Wheel-side half of a toy's gear case; 100,000 a year, greased, dusty floors.

Datum: joint plane; x from middle, y up from axles, z toward wheels.

- Other half: same outline, R24 round axles at x ±52, y −26 to 33; 2.6 screws arrive at (±65.5, 13.5), (±39, −20).
- Axle bushes 7 × 3, outer face z 13.3, mates at z −6.5; axle collars end z 4. Wheel load 30 N at z 32.8.
- Gear pins Ø2: (0, 2.9), (0, −11.5), (±21.8, −3.6); hubs end z 7.7, 4.3, 0.8.
- Motor at (0, 14.35), face z 11: 24.2 wide, 18.3 over flats, boss 6.2. Cover screws (±19.5, 15.6).
- Hubs: face z 13, hollow to R19.2; two sprung contacts each, screwed toward the middle.
- Mock engine lugs (±26.5, 25.5), 1.5 thick; trim pegs Ø2.3 at (±19.4, 22 and 27); tabs at both noses; mock exhaust's peg Ø2.3, from above in the joint plane at x −57 or 57 by side of car, down to y 21.5.
- Four wires enter over the top.

The motor, gear pins and outer bushes must keep their distances, so I form their seats in one ABS injection moulding, with 2 mm walls and its room open at the joint. It is 11 mm deep, which puts the motor's face on its outside.

The wheel's 30 N acts 21 mm outside the outer bush, which sees 30 × 39.3 / 18.3 = 64 N; a 10.4 mm boss surrounds it. The gear pins stand in long bosses that end 0.2 mm clear of the hubs. A 3 mm high cradle with flats keeps the motor from turning.

Against dust, a 1.2 mm lip enters the other half, and a ring round each axle, 18.7 mm in radius, reaches 1 mm into the wheel's hollow. The contacts sit inside that ring. Wires come through a groove in the top; a fence and pairs of posts keep them off the gears. Apart from the wires' small entry, the layout is symmetrical from end to end, so one mould serves both sides of the car.

That symmetry costs a miss against dust: the exhaust's peg fills only one of the two Ø2.4 holes in the rim, and the other opens straight into the greased gear room. A headed Ø2.3 ABS plug must be glued into the spare hole of each closed case.

CAD program (CadQuery, mm):

```python
"""Outer case."""

import math
import cadquery as cq

WALL, DRAFT, PIN_DRAFT = 1.6, 1.0, 0.6
PILOT, CLEAR, WELL, BOSS = 2.0, 2.9, 5.4, 5.6  # for 2.6 tapping screws
SMALL_PILOT = 1.8
SMALL_BOSS = 4.8
WELL_BOSS = 7.8
PEG, PEG_HOLE = 2.3, 2.4
LEAD_IN = 0.4
WHEEL_GAP = 2
AXLE_Y = 52
DUST_RING = (17.4, 18.7, 1)  # radii, and how far it reaches into the hub
BUSH_D = 7
BUSH_L = 3
BUSH_TIGHT = 0.06
BUSH_BOSS = 10.4
AXLE_BORE = 4.4
COLLAR_Z = (2.2, 4.0)
WIPER_W = 2.4
WIPER_TAIL = 4.6
WIPERS = ((6.2, 10.5), (7.2, -6.9))  # their screws from the axle, toward the pod's middle and up
POD_HALF, POD_WALL, POD_EDGE, NOSE_R = 11, 2, 4, 24
POD_TOP, POD_BELLY = 33, -26
POD_IN = POD_HALF - POD_WALL
POD_SCREWS = [(s * x, y) for s in (-1, 1) for x, y in ((65.5, 13.5), (39, -20))]
ENGINE_LUGS, ENGINE_LUG_T, ENGINE_LUG_SEAT = [(-26.5, 25.5), (26.5, 25.5)], 1.5, 3.2
COVER_SCREWS = [(-19.5, 15.6), (19.5, 15.6)]
MANIFOLD_X, MANIFOLD_PEGS = 19.4, (22, 27)
EXHAUST_PEG, CAP_TILT = 57, 5
GROOVE_HALF, GROOVE_DEEP, GROOVE_END = 3, 1.6, 26  # the lead lies in it, over the top and down the outer face to y 26
WIRE_FENCE, WIRE_CLIPS, CLIP_GAP = 18.8, [(31, 16.5, 55), (36.6, 3, 10)], 1.7  # x, y and degrees of each pair of posts
PINION = (0.5, 10, 0.3, 4.0, 8.0)
FIRST_BIG, FIRST_SMALL = (0.5, 36, -0.3, 4.2, 7.2), (0.6, 12, 0.3, 0.4, 4.2)
SECOND_BIG, SECOND_SMALL = (0.6, 36, -0.3, 0.7, 3.5), (0.8, 16, 0.1, -4.4, 0.7)
IDLER, AXLE_GEAR = (0.8, 42, -0.1, -4.2, 0), (0.8, 34, 0.1, -4.2, 0)
FIRST_HUB, SECOND_HUB, IDLER_HUB = (0.4, 7.7), (-4.4, 4.3), (-4.8, 0.8)
END_PLAY = 0.2
GEAR_PIN = 2
GEAR_PIN_FROM = -8
GEAR_PIN_L = 18
FIRST_PIN_FROM = -5
MOTOR_PLAY = 0.1


def apart(a, b):
    return a[0] * (a[1] + b[1]) / 2


SECOND_AT = (0, -11.5)
FIRST_AT = (0, SECOND_AT[1] + apart(FIRST_SMALL, SECOND_BIG))
MOTOR_AT = (0, FIRST_AT[1] + apart(PINION, FIRST_BIG) - MOTOR_PLAY / 2)
SPAN, NEAR, FAR = math.hypot(AXLE_Y, SECOND_AT[1]), apart(SECOND_SMALL, IDLER), apart(IDLER, AXLE_GEAR)
IDLER_WAY = math.atan2(-SECOND_AT[1], AXLE_Y) + math.acos((NEAR**2 + SPAN**2 - FAR**2) / (2 * NEAR * SPAN))
IDLERS_AT = [(s * NEAR * math.cos(IDLER_WAY), SECOND_AT[1] + NEAR * math.sin(IDLER_WAY)) for s in (-1, 1)]
AXLES_AT = [(-AXLE_Y, 0), (AXLE_Y, 0)]
MOTOR_D = 24.2
MOTOR_FLATS = 18.3
MOTOR_BOSS = 6.2


def oblong(x0, x1, y0, y1):
    return centred([((x0 + x1) / 2, (y0 + y1) / 2)], x1 - x0, y1 - y0)


def centred(places, w, h):
    return cq.Workplane("XY").pushPoints(places).rect(w, h)


def discs(places, d):
    return cq.Workplane("XY").pushPoints(places).circle(d / 2)


def hull(*circles):
    """The belt round circles (x, y, r) that are listed anticlockwise."""
    ways = [math.atan2(b[1] - a[1], b[0] - a[0]) - math.acos((a[2] - b[2]) / math.dist(a[:2], b[:2])) for a, b in zip(circles, circles[1:] + circles[:1])]
    on = lambda c, way: (c[0] + c[2] * math.cos(way), c[1] + c[2] * math.sin(way))
    belt = cq.Workplane("XY").moveTo(*on(circles[0], ways[-1]))
    for k, c in enumerate(circles):
        middle = ways[k - 1] + (ways[k] - ways[k - 1]) % math.tau / 2
        belt = belt.threePointArc(on(c, middle), on(c, ways[k])).lineTo(*on(circles[(k + 1) % len(circles)], ways[k]))
    return belt.close()


def polar(r, degrees):
    return r * math.cos(math.radians(degrees)), r * math.sin(math.radians(degrees))


def lean(height, taper=DRAFT):
    """How far a drafted wall leans over that height."""
    return height * math.tan(math.radians(taper))


def drawn(sketch, z0, z1, edge=0, taper=DRAFT):
    """A sketch drawn from z0 to z1, narrowing by the draft; its far edges are rounded."""
    solid = sketch.extrude(abs(z1 - z0), taper=taper)
    if edge:
        solid = solid.faces(">Z").edges().fillet(edge)
    if z1 < z0:
        solid = solid.mirror("XY")
    return solid.translate((0, 0, z0))


def turned(profile, places, z0, z1):
    """A profile of (radius, length) turned about the upright line at each place, from z0 toward z1."""
    way = 1 if z1 > z0 else -1
    points = [(r, z0 + way * length) for r, length in profile]
    solid = cq.Workplane("XZ").polyline(points).close().revolve(360, (0, 0, 0), (0, 1, 0)).val()
    return cq.Workplane("XY").pushPoints(places).eachpoint(lambda loc: solid.moved(loc))


def sockets(places, d, z0, z1, lead=0.3):
    """Blind holes from z0 to z1, with a lead-in."""
    r, depth = d / 2, abs(z1 - z0)
    side = lean(depth / 2, PIN_DRAFT) if depth > 4.5 else 0  # deep ones have draft
    return turned([(0, 0), (r + side + lead, 0), (r + side, lead), (r - side, depth), (0, depth)], places, z0, z1)


def bearings(places, d, z0, z1, lead=0):
    """Long bores that open with the draft from their size at z1 toward z0, with that lead-in at z0."""
    r, depth = d / 2, abs(z1 - z0)
    wide = r + lean(depth, PIN_DRAFT)
    mouth = [(wide + lead, 0), (wide, lead)] if lead else [(wide, 0)]
    return turned([(0, 0), *mouth, (r, depth), (0, depth)], places, z0, z1)


BUSH_FACE = POD_HALF + WHEEL_GAP + 0.3  # outer
GEAR_SEATS = [([FIRST_AT], FIRST_HUB, FIRST_PIN_FROM), ([SECOND_AT], SECOND_HUB, GEAR_PIN_FROM), (IDLERS_AT, IDLER_HUB, GEAR_PIN_FROM)]
WIPERS_AT = [(s, (s * (AXLE_Y - x), y)) for s in (-1, 1) for x, y in WIPERS]
CAP_TAB, CAP_TAB_HALF = 3, 2  # half the width and half the thickness of the nose cap's tab


def pod_outline(inset=0):
    nose, corner = NOSE_R - inset, 8 - inset
    return hull((-AXLE_Y, 0, nose), (-28, POD_BELLY + 8, corner), (28, POD_BELLY + 8, corner), (AXLE_Y, 0, nose), (40, POD_TOP - 8, corner), (-40, POD_TOP - 8, corner))


def pod_band(a, b, gap, z0, z1):
    """A strip along the seam, broken that far to each side of the lead's groove."""
    return (
        drawn(pod_outline(a), z0, z1, taper=0)
        .cut(drawn(pod_outline(b), z0, z1, taper=0))
        .cut(drawn(centred([(0, POD_TOP)], 2 * gap, 8), z0, z1, taper=0))
    )


def lead_groove(wall=0):
    """The groove for the lead, or the bed that much larger which carries it."""
    half, deep = GROOVE_HALF + wall, GROOVE_DEEP + wall
    strip = drawn(oblong(-half, half, GROOVE_END - wall, POD_TOP + 1), POD_HALF, 0)
    return strip.cut(drawn(pod_outline(deep), 0, POD_HALF - deep, POD_EDGE - wall))


def pod_notches(body):
    """Notches in the rim for the engine's lugs, the nose caps' tabs and the exhaust's peg."""
    for x, _ in ENGINE_LUGS:
        body = body.cut(drawn(oblong(x - 3.7, x + 3.7, POD_TOP - 3, POD_TOP + 1), -2, ENGINE_LUG_T + 0.1))
    tab = drawn(oblong(NOSE_R - 3, NOSE_R + 1, -CAP_TAB - 0.15, CAP_TAB + 0.15), -CAP_TAB_HALF - 0.1, CAP_TAB_HALF + 0.1, taper=0)
    tab = tab.rotate((0, 0, 0), (0, 0, 1), -CAP_TILT)
    for end in (-1, 1):
        body = body.cut(tab.rotate((0, 0, 0), (0, 1, 0), 90 - 90 * end).translate((end * AXLE_Y, 0, 0)))
    for end in (-1, 1):
        body = body.cut(cq.Workplane("XZ", origin=(end * EXHAUST_PEG, 20, 0)).circle(PEG_HOLE / 2).extrude(-8))
        body = body.cut(drawn(centred([(end * EXHAUST_PEG, 24)], PEG_HOLE, 8), 0, -2, taper=0))
    return body


def motor_outline(play=0):
    r, flat = MOTOR_D / 2 + play, MOTOR_FLATS / 2 + play
    half = math.sqrt(r**2 - flat**2)
    return (
        cq.Workplane("XY", origin=(*MOTOR_AT, 0))
        .moveTo(-half, -flat)
        .lineTo(half, -flat)
        .threePointArc((r, 0), (half, flat))
        .lineTo(-half, flat)
        .threePointArc((-r, 0), (-half, -flat))
        .close()
    )


posts = [(end * (x + dx), y + dy) for end in (-1, 1) for x, y, way in WIRE_CLIPS for dx, dy in (polar(s * (CLIP_GAP + PEG) / 2, way) for s in (-1, 1))]
wiper_screws = [at for _, at in WIPERS_AT]

# the room, less its bosses
room = drawn(pod_outline(POD_WALL), 0, POD_IN, POD_EDGE - POD_WALL)
room = room.cut(drawn(discs(POD_SCREWS, WELL_BOSS - 0.4), POD_IN, 0))
room = room.cut(drawn(discs(ENGINE_LUGS, WELL_BOSS + 0.2), POD_IN, ENGINE_LUG_T))
for places, hub, _ in GEAR_SEATS:
    room = room.cut(drawn(discs(places, 5.2), POD_IN, hub[1] + END_PLAY))
room = room.cut(drawn(discs(AXLES_AT, 8), POD_IN, COLLAR_Z[1] + END_PLAY))
room = room.cut(drawn(discs(COVER_SCREWS, BOSS), POD_IN, 4.2))
room = room.cut(drawn(discs(wiper_screws, SMALL_BOSS), POD_IN, 4.2))
room = room.cut(drawn(centred([(0, WIRE_FENCE)], 2 * COVER_SCREWS[1][0], 1.4), POD_IN, 2))  # keeps the lamp wires off the pinion
room = room.cut(drawn(discs(posts, PEG), POD_IN, 3.4, edge=0.6))  # and these off the idlers
room = room.cut(lead_groove(WALL))

part = drawn(pod_outline(), 0, POD_HALF, POD_EDGE).cut(room)
part = part.union(pod_band(1.1, POD_WALL, GROOVE_HALF + WALL, 0, -1.2))  # lip
part = part.cut(lead_groove())
part = part.cut(drawn(oblong(0.5 - GROOVE_HALF, 0, POD_TOP - 5, POD_TOP), 0, 3))  # lets the lamp wires into the groove
part = pod_notches(part)

# the wipers' room, inside the dust ring
ring_top = POD_HALF + WHEEL_GAP + DUST_RING[2]
part = part.union(drawn(discs(AXLES_AT, 2 * DUST_RING[1]), POD_HALF, ring_top))
wiper_room = drawn(discs(AXLES_AT, 2 * DUST_RING[0]), ring_top, POD_HALF)
part = part.cut(wiper_room.cut(drawn(discs(AXLES_AT, BUSH_BOSS), POD_HALF, BUSH_FACE)))

# the motor's cradle, and the boss of the first gear's pin
cradle = (
    drawn(motor_outline(1.5), POD_HALF, POD_HALF + 3, taper=0)
    .union(drawn(discs([FIRST_AT], 4.6), POD_HALF, POD_HALF + 3, taper=0))
    .cut(drawn(motor_outline(0.15), POD_HALF, POD_HALF + 3, taper=0))
    .cut(drawn(centred([(0, MOTOR_AT[1] + MOTOR_FLATS / 2)], 9, 5), POD_HALF, POD_HALF + 3, taper=0))
)
part = part.union(cradle)

part = part.cut(sockets(POD_SCREWS, PILOT, 0, POD_IN))
part = part.cut(drawn(discs(ENGINE_LUGS, WELL + 0.2), POD_HALF, ENGINE_LUG_SEAT))
part = part.cut(drawn(discs(ENGINE_LUGS, CLEAR), 0, ENGINE_LUG_SEAT, taper=0))
for places, hub, start in GEAR_SEATS:
    part = part.cut(bearings(places, GEAR_PIN + 0.02, hub[1] + END_PLAY, start + GEAR_PIN_L + 0.05, LEAD_IN))
part = part.cut(bearings(AXLES_AT, AXLE_BORE, COLLAR_Z[1] + END_PLAY, BUSH_FACE))
part = part.cut(sockets(AXLES_AT, BUSH_D - BUSH_TIGHT, BUSH_FACE, BUSH_FACE - BUSH_L))
part = part.cut(sockets([MOTOR_AT], MOTOR_BOSS + MOTOR_PLAY, POD_HALF, POD_IN))
part = part.cut(sockets(COVER_SCREWS, PILOT, POD_HALF, 4))
part = part.cut(sockets(wiper_screws, SMALL_PILOT, POD_HALF, 4, lead=0.15))
part = part.cut(drawn(discs([(s * MANIFOLD_X, y) for s in (-1, 1) for y in MANIFOLD_PEGS], PEG_HOLE), 5, POD_HALF, taper=0))
part = part.cut(drawn(centred([(x - s * WIPER_TAIL, y) for s, (x, y) in WIPERS_AT], 1.2, WIPER_W + 0.4), POD_HALF, 8, taper=0))

result = part
```
